- Draughts disturb a checkweigher's load cell. This shield closes the front of the scale, and line staff lift it off without tools to change the belt.
- Heights are from the floor, depths from the front face of the stand's legs.
- It hangs on eight fixed rings, 7 mm in diameter and 5 mm long, four on each side of the stand. They are 20 mm deep, at heights 425, 485, 535 and 665. They begin 314.5 mm either side of the middle, and a screw head closes each ring's outer end.
- The welded stand may be 3 mm wider or narrower than drawn.
- The weighed conveyor's side is 58 mm deep, and the belt's top is at 780. Touching any weighed part spoils the reading: keep at least 3 mm clear.
- Load: its own weight, and wiping with damp cloths.
- 200 a year.

The shield must come off by hand yet never wander against the conveyor. It is a pan of 1 mm 304 stainless, 635 wide and 362 high, laser cut, bent and brushed. At about 285 000 mm² of sheet it weighs 2.2 kg, light enough for one person.

- **Hooks:** each side flange has four slots, 8 mm wide for the 7 mm rings, that open at its rear edge. They lean 30°, so the shield can only come forward by rising, and its weight keeps it seated. Lifted about 13 mm along the lean, it pulls off.
- **Width:** the 1 mm flanges hang midway along the 5 mm rings, with 2 mm free on either side. The stand may so be 4 mm wider or narrower, which covers its 3.
- **Top lip:** 50 mm deep, it covers most of the gap to the conveyor and stops 10.5 mm short of it. It also stiffens the thin sheet.
- **Edges:** brushing breaks the cut outline by 0.2 mm for the hands that hold it.

The part in CadQuery (millimetres):

```python
"""Front shield. It lifts off by hand, which frees the conveyor's front latch and the screws that track the belt."""

import cadquery as cq

BOTH = (-1, 1)
RIVET_NUT = {5: (7, 10, 1, 5.6, 1.3, 5.5), 8: (11, 16, 1.5, 9, 1.9, 8)}  # hole, head, head height, neck's bore, collar, thread
SEAT_5 = RIVET_NUT[5][2]
SHEET_BREAK = 0.2  # brushed off the cut edges that a hand meets, on sheets too large for the tumbler
TUBE = 40
STAND_W = 625
STAND_D = 780
STAND_Y0 = -308
STAND_Y1 = STAND_Y0 + STAND_D
LEG_YS = (STAND_Y0 + TUBE / 2, STAND_Y1 - TUBE / 2)
SHIELD_T, SHIELD_R, SHIELD_Z0, SHIELD_Z1 = 1, 2, 410, 772
SHIELD_SIDE = 33
FRONT_LIP = 50
FRONT_SHIELD_Y = STAND_Y0 - 2.5
END_SHIELD_T = 1
END_SHIELD_X = STAND_W / 2 + SEAT_5 + END_SHIELD_T  # outer face
SHIELD_SCREW_IN = LEG_YS[0] - FRONT_SHIELD_Y
LEG_SCREW_ZS, UPPER_SCREW_Z = (425, 485, 535), 665
HOOK_RING, HOOK_PLAY, HOOK_LEAN, HOOK_DEEP, HOOK_TRAVEL = (5.2, 7, 5), 1, 30, 13, 30  # the front shield hangs on rings under the screw heads, in slots that lean
FRONT_SHIELD_X = END_SHIELD_X + (HOOK_RING[2] + SHIELD_T) / 2  # its flanges lie midway on the rings, so the stand may be 4 wider or narrower


def break_outline(sheet, t, edge):
    """Breaks a sheet's outline on both skins. The roots of slits stay square."""
    cut = sheet.faces().filter(lambda face: 2 * face.Area() < t * sum(side.Length() for side in face.Edges()))
    return cut.edges().filter(lambda side: side.Length() > 1.2 * t).chamfer(edge)


def shield(z0, lip, half):
    """A pan with its face on y = 0 and its top at z = 0, folded toward +y."""
    t, bend, low = SHIELD_T, SHIELD_R + SHIELD_T, z0 - SHIELD_Z1
    pan = (
        cq.Workplane("YZ")
        .moveTo(lip, 0)
        .lineTo(bend, 0)
        .tangentArcPoint((0, -bend), relative=False)
        .lineTo(0, low)
        .lineTo(t, low)
        .lineTo(t, -bend)
        .tangentArcPoint((bend, -t), relative=False)
        .lineTo(lip, -t)
        .close()
        .extrude(half, both=True)
    )
    # a slit parts the lip from each side flange
    slits = (
        cq.Workplane("XY", origin=(0, 0, low - bend))
        .pushPoints([(s * half, 0) for s in BOTH])
        .box(2 * bend, 2 * bend, -low, centered=(True, True, False))
    )
    sides = (
        cq.Workplane("XY", origin=(0, 0, low))
        .moveTo(-half, SHIELD_SIDE)
        .lineTo(-half, bend)
        .tangentArcPoint((-half + bend, 0), relative=False)
        .lineTo(half - bend, 0)
        .tangentArcPoint((half, bend), relative=False)
        .lineTo(half, SHIELD_SIDE)
        .lineTo(half - t, SHIELD_SIDE)
        .lineTo(half - t, bend)
        .tangentArcPoint((half - bend, t), relative=False)
        .lineTo(-half + bend, t)
        .tangentArcPoint((-half + t, bend), relative=False)
        .lineTo(-half + t, SHIELD_SIDE)
        .close()
        .extrude(-low - bend - t)
    )
    return pan.cut(slits).union(sides)


edge = SHEET_BREAK

half, wide = FRONT_SHIELD_X, HOOK_RING[1] + HOOK_PLAY
pan = shield(SHIELD_Z0, FRONT_LIP, half)

slot_length, slot_start = HOOK_TRAVEL + wide, -HOOK_RING[1] / 2
hook = (
    cq.Workplane("YZ")
    .moveTo(slot_start + slot_length / 2, 0)
    .slot2D(slot_length, wide)
    .extrude(half, both=True)
    .moveTo(slot_start + HOOK_DEEP, 0)  # a wide mouth, which leaves the hook blunt
    .rect(HOOK_TRAVEL, 2 * wide, centered=False)
    .extrude(half, both=True)
    .rotate((0, 0, 0), (1, 0, 0), HOOK_LEAN - 90)
)
for z in (*LEG_SCREW_ZS, UPPER_SCREW_Z):
    pan = pan.cut(hook.translate((0, SHIELD_SCREW_IN, z - SHIELD_Z1)))

result = break_outline(pan, SHIELD_T, edge)
```
